A toy robot's left shoulder joins its wing to a sliding bar, and moves 10 mm outward as the robot stands. Millimetres: x from the centre plane, y back, z up, when drawn in.

- Bar: 8 mm square about (y 47.1, z 41.7), with a 6.8 × 5.2 foot at its lower front. It has 0.6 degrees of draft, and is 0.07 smaller all round at its end, x 33, with a screw pilot at (41.4, 37.8). A 5.5 nut in it reaches x 33.6.
- Cockpit side: x 27 at most, wall 1.7, with a 3.06 × 6.46 upright slot at (24.5, 43.3) to keep the shoulder level.
- Base, below: out to x 31. Under the shoulder its top is at z 24.3 at most before y 38; its step at z 27, y 38.5 to 50, stops the shoulder as the robot folds. Behind that it rises.
- Wing: hollow, from x 35, y 34.5 to 77.5, z 27.5 to 42. It clamps a 2.1 thickness above z 29.4, with a 2.3 screw at x 41.5, y 61.
- A lamp's plug, a two-pole JST ZH, passes into the wing near (49.2, 33.7), and needs a 4 × 5 window.
- Load: 10 N down at x 119.
- It should look like armour with a fist.
- 150,000 a year.

Visible armour and a bracket for the wing are wanted in one piece. Injection-moulded ABS gives the surface and the toughness.

A 2 mm plate at x 33 to 35 joins everything. Inside, a socket fits the bar's outline with 0.09 mm all round, so the shape carries the twist and one screw only holds it on. The plate has a relief for the nut and a 4 × 5 mm window for the plug.

Outward, a tongue goes into the wing's clamp; it is 2.2 mm thick at the plate and 2.06 mm at the screw. Two upright ribs beside it reach x 58. With 10 N at x 119 their ends carry about 47 N, and just past the tongue 47 × 12.2 mm over 26 mm³ gives 22 MPa, about half of what ABS stands.

The key is 3 × 6.4 mm and reaches in to x 12.5, so it is still through the cockpit's wall after 10 mm of travel. Its draft gives it more play there.

Armour, crest and five-knuckle fist are hollowed from inside, and two vents carry a moulded mesh.

The model, in CadQuery:

```python
"""Left shoulder."""

from math import atan2, cos, radians, sin, tan
import cadquery as cq


def polar(centre, radius, angle):
    return centre[0] + radius * cos(radians(angle)), centre[1] + radius * sin(radians(angle))


WALL, DRAFT, PIN_DRAFT = 1.7, 1, 0.6
CLEAR_D = 2.6
LINK = 53
REST_ANGLE = 4
HOOD_AXIS = (100, 38)
SHOULDER_AXIS = polar(HOOD_AXIS, LINK, 180 - REST_ANGLE)
PLUG_WAY = (4, 5)  # the window that lets a lamp's plug through
BAR = [(4, -4, 1), (4, 4, 1), (-4, 4, 1), (-4, -1.3), (-8.3, -1.3, 0.8), (-8.3, -6.5, 0.8), (-1.5, -6.5, 0.8), (-1.5, -4)]
BAR_SCREW = (-5.7, -3.9)
BAR_OUT = 33
BAR_WIRE = (2.1, -8)
SHAFT_HALF = 33.6
KEY_AT = (24.5, 43.3)
KEY_SIZE = (3, 6.4)
KEY_TIP = 12.5
NUT_D = 5.5
SHOULDER_IN = 27.3
ROOT_X = 35
WING_X = 47.5
ARMOUR = [(SHOULDER_IN, 1.5, 31), (SHOULDER_IN, 8.5, 46.5), (SHOULDER_IN, 23, 51), (SHOULDER_IN, 45, 51), (SHOULDER_IN, 45, 27.5), (SHOULDER_IN, 2.5, 27.5),
          (35, 7.5, 31), (34.6, 14.5, 45.5), (36.8, 20, 31), (36, 25, 44), (34.6, 42, 46), (36.8, 42, 28), (35, 8, 28), (31.5, 26, 50.4), (31.5, 44, 50.4)]
CREST = [(SHOULDER_IN, 15.6, 43), (SHOULDER_IN, 29, 58.8), (SHOULDER_IN, 37, 58.8), (SHOULDER_IN, 45, 51), (SHOULDER_IN, 44, 43), (28.6, 30, 58.3),
         (28.6, 36.5, 58.3), (34, 24, 47), (33.6, 42, 47), (31.5, 44, 50.4), (33, 23, 43.3), (33, 41, 43.3)]
ROOT = [(34.5, 25.7), (77.5, 25.7), (77.5, 38.5), (74, 42), (39.5, 42), (34.5, 37)]
WING_SCREWS, TONGUE_Z = [(41.5, 61), (68, 58), (119, 58)], 29.4
WING_RIB, WING_RIB_YS = [(ROOT_X - 0.2, 27.55), (58, 27.77), (58, 33.65), (45.2, 34), (42.2, 39.85), (ROOT_X - 0.2, 39.92)], (53, 69)


def spot(axis, u, v, w):
    """The point at w along an axis and (u, v) across it."""
    return cq.Vector(*{"x": (w, u, v), "y": (u, w, v), "z": (u, v, w)}[axis])


def rect(u0, u1, v0, v1, r=0):
    return [(u0, v0, r), (u1, v0, r), (u1, v1, r), (u0, v1, r)]


def moved(points, by):
    return [(p[0] + by[0], p[1] + by[1], *p[2:]) for p in points]


def corners(points):
    """Each corner of an outline (u, v, radius), with the unit ways to its two neighbours."""
    for k, p in enumerate(points):
        here = cq.Vector(*p[:2])
        back = (cq.Vector(*points[k - 1][:2]) - here).normalized()
        on = (cq.Vector(*points[(k + 1) % len(points)][:2]) - here).normalized()
        yield here, back, on, p[2] if len(p) > 2 else 0


def inset(points, by):
    """The outline moved inward."""
    turn = 1 if sum(a[0] * b[1] - a[1] * b[0] for a, b in zip(points, [*points[1:], points[0]])) > 0 else -1
    out = []
    for here, back, on, r in corners(points):
        first, second = cq.Vector(back.y, -back.x) * turn, cq.Vector(-on.y, on.x) * turn
        p = here + (first + second) * (by / (1 + first.dot(second)))
        out.append((p.x, p.y, r and max(r - (by if on.cross(back).z * turn > 0 else -by), 0.2)))
    return out


def outline(points, axis, at):
    """A closed wire of lines and corner arcs across an axis."""
    path = cq.Workplane({"x": "YZ", "y": "XZ", "z": "XY"}[axis], origin=spot(axis, 0, 0, at))
    for k, (here, back, on, r) in enumerate(corners(points)):
        half = back.getAngle(on) / 2
        a = here + back * (r / tan(half))
        path = path.lineTo(a.x, a.y) if k else path.moveTo(a.x, a.y)
        if r:
            b = here + (back + on).normalized() * (r / sin(half) - r)
            c = here + on * (r / tan(half))
            path = path.threePointArc((b.x, b.y), (c.x, c.y))
    return path.close().val()


def pad(points, axis, start, end, draft=DRAFT):
    """An outline extruded along an axis; it narrows by the draft from start to end."""
    if not draft:
        return cq.Solid.extrudeLinear(outline(points, axis, start), [], spot(axis, 0, 0, end - start))
    far = inset(points, abs(end - start) * tan(radians(draft)))
    return cq.Solid.makeLoft([outline(points, axis, start), outline(far, axis, end)], True)


def hole(at, d, axis, start, end):
    """A straight hole for a shaft or a screw."""
    return cq.Solid.makeCylinder(d / 2, end - start, spot(axis, *at, start), spot(axis, 0, 0, 1))


def hull(points):
    """The faces of the convex body over some points: the outward way and the corners in turn."""
    points = [cq.Vector(*p) for p in points]
    found = {}
    for i, a in enumerate(points):
        for j, b in enumerate(points[:i]):
            for c in points[:j]:
                way = (b - a).cross(c - a)
                if way.Length < 1e-6:
                    continue
                way = way.normalized()
                heights = [(p - a).dot(way) for p in points]
                if max(heights) > 1e-6:
                    way, heights = way * -1, [-h for h in heights]
                if max(heights) < 1e-6:
                    found[tuple(k for k, h in enumerate(heights) if h > -1e-6)] = way
    faces = []
    for on, way in found.items():
        ring = [points[k] for k in on]
        centre = sum(ring, cq.Vector(0, 0, 0)) * (1 / len(ring))
        u = (ring[0] - centre).normalized()
        v = way.cross(u)
        faces.append((way, sorted(ring, key=lambda p: atan2((p - centre).dot(v), (p - centre).dot(u)))))
    return faces


def facets(points, wall=0, open_to=None):
    """The faceted body over some corners; with a wall, the room in it, which breaks through the face that looks toward open_to."""
    faces = hull(points)
    body = cq.Solid.makeSolid(cq.Shell.makeShell([cq.Face.makeFromWires(cq.Wire.makePolygon(ring, close=True)) for _, ring in faces]))
    if not wall:
        return body
    box = body.BoundingBox()
    room = cq.Solid.makeBox(box.xlen + 2, box.ylen + 2, box.zlen + 2, cq.Vector(box.xmin - 1, box.ymin - 1, box.zmin - 1))
    for way, ring in faces:
        if not open_to or way.dot(cq.Vector(*open_to)) < 0.999:
            plane = cq.Plane(origin=ring[0] - way * wall, normal=way)
            room = room.cut(cq.Workplane(plane).rect(200, 200).extrude(100).val())
    return room


def group(shapes):
    return cq.Workplane().add(shapes)


KEY = moved(rect(-KEY_SIZE[0] / 2, KEY_SIZE[0] / 2, -KEY_SIZE[1] / 2, KEY_SIZE[1] / 2, 0.5), KEY_AT)
SHOULDER_SCREW, SHOULDER_WIRE = moved([BAR_SCREW, BAR_WIRE], SHOULDER_AXIS)


def tongue_hole():
    """What the shoulder's side core forms."""
    return hole(WING_SCREWS[0], CLEAR_D, "z", 10, TONGUE_Z + 2.3)


def make_left_shoulder():
    """Armour plate with two meshed vents and a five-knuckle fist. A grooved key in the cockpit's wall keeps it level."""
    armour, bar = facets(ARMOUR), moved(BAR, SHOULDER_AXIS)
    fist = [(SHOULDER_IN, -1, 24.6), (SHOULDER_IN, -1, 29.8), (SHOULDER_IN, 0.8, 31.6), (SHOULDER_IN, 34, 31.6), (SHOULDER_IN, 34, 26.5), (SHOULDER_IN, 18, 24.6),
            (38.2, 5, 24.9), (38.2, 5, 29.6), (37.4, 6.4, 31.3), (37.4, 33.6, 31.3), (38.2, 33.6, 26.8), (38.2, 18, 24.9)]
    vents = [[(1.5 + back + (z - 31) * 0.45, z) for back, z in ((2, low), (5.5, low), (5.5, high), (2, high))] for low, high in ((33.6, 38.8), (39.8, 44.6))]

    plate = pad([(14, 31), (33.6, 31), (33.6, 44), (31, 44), (27, 36.5), (17, 35.5)], "x", 33, 40, 2)
    shoulder = cq.Workplane(obj=armour).union(group([
        facets(CREST), facets(fist), pad(rect(33, 45.4, 27, 41), "x", BAR_OUT + 1, SHOULDER_IN, PIN_DRAFT),
        armour.translate(cq.Vector(0.8, 0, 0)).intersect(plate)]))

    knuckles = [pad([(1.15 * k - 1.8, low, 0.4), (1.15 * k + 2, low), (1.15 * k + 2, low + 1.8), (1.15 * k - 1.8, low + 1.8, 0.4)], "x",
                    SHOULDER_IN + 0.2 + k / 10, SHOULDER_IN + 1.9 + 2.1 * k, 0) for k in range(5) for low in (25.1, 27.5)]
    shoulder = shoulder.union(group(knuckles))

    behind = armour.translate(cq.Vector(-1.7, 0, 0))
    shoulder = shoulder.cut(group([pad(vent, "x", SHOULDER_IN + 0.5, 42, -PIN_DRAFT).cut(behind) for vent in vents]))

    mesh = [*[pad(rect(3, 15, z, z + 0.55), "x", SHOULDER_IN + 0.5, 38, 0) for low in (33.6, 39.8) for z in (low + 0.9 + 1.35 * k for k in range(3))],
            *[pad([(1.5 + back + (z - 31) * 0.45 + wide, z) for wide, z in ((0, 33), (0.5, 33), (0.5, 45), (0, 45))], "x", SHOULDER_IN + 0.5, 38, 0) for back in (2.85, 4.15)]]
    sunk = armour.translate(cq.Vector(-1.2, 0, 0))
    shoulder = shoulder.union(group([strand.intersect(sunk) for strand in mesh]))

    room = facets([(x, y, 24 if z < 29 else z) for x, y, z in ARMOUR], WALL + 0.4, (-1, 0, 0))
    shoulder = shoulder.cut(group([
        room.intersect(pad(rect(0, 46, 28.7, 60), "x", 27, 37)),
        facets(CREST, WALL, (-1, 0, 0)), facets(fist, WALL, (-1, 0, 0)),
        pad(rect(30, 43.6, 28.65, 39), "x", SHOULDER_IN, BAR_OUT),
        pad([(34.3, 20), (80, 20), (80, 42.2), (39.3, 42.2), (34.3, 37.2)], "x", ROOT_X, 45, -DRAFT)]))

    key_room = facets([*ARMOUR, *[(KEY_TIP - 1, y, z) for y in (20, 30) for z in (38, 48)]], 0.5)
    shoulder = shoulder.union(group([
        pad(ROOT, "x", BAR_OUT, ROOT_X, 0), pad(inset(bar, -1.5), "x", ROOT_X, SHOULDER_IN, PIN_DRAFT),
        pad(rect(*WING_RIB_YS, TONGUE_Z - 0.04, TONGUE_Z + 2.16), "x", ROOT_X - 0.2, WING_X - 1.7, PIN_DRAFT),
        *[pad(rect(y - 1.1, y + 1.1, 20, 45), "x", ROOT_X - 0.2, 60, PIN_DRAFT).intersect(pad(WING_RIB, "y", y - 2, y + 2, 0)) for y in WING_RIB_YS],
        pad(KEY, "x", ROOT_X + 1, KEY_TIP, PIN_DRAFT).intersect(key_room)]))

    plug_way = moved(rect(-PLUG_WAY[0] / 2, PLUG_WAY[0] / 2, -PLUG_WAY[1] / 2, PLUG_WAY[1] / 2, 0.8), SHOULDER_WIRE)
    return shoulder.cut(group([
        pad(inset(bar, -0.02), "x", BAR_OUT, SHOULDER_IN - 1, -PIN_DRAFT), hole(SHOULDER_AXIS, NUT_D + 0.5, "x", BAR_OUT, SHAFT_HALF + 0.3),
        hole(SHOULDER_SCREW, CLEAR_D, "x", BAR_OUT, ROOT_X + 1), pad(rect(22, 23.8, 44, 45.2), "x", KEY_TIP, SHOULDER_IN + 1, PIN_DRAFT),
        pad(plug_way, "x", BAR_OUT, ROOT_X + 1, 0), tongue_hole()]))


result = make_left_shoulder()
```
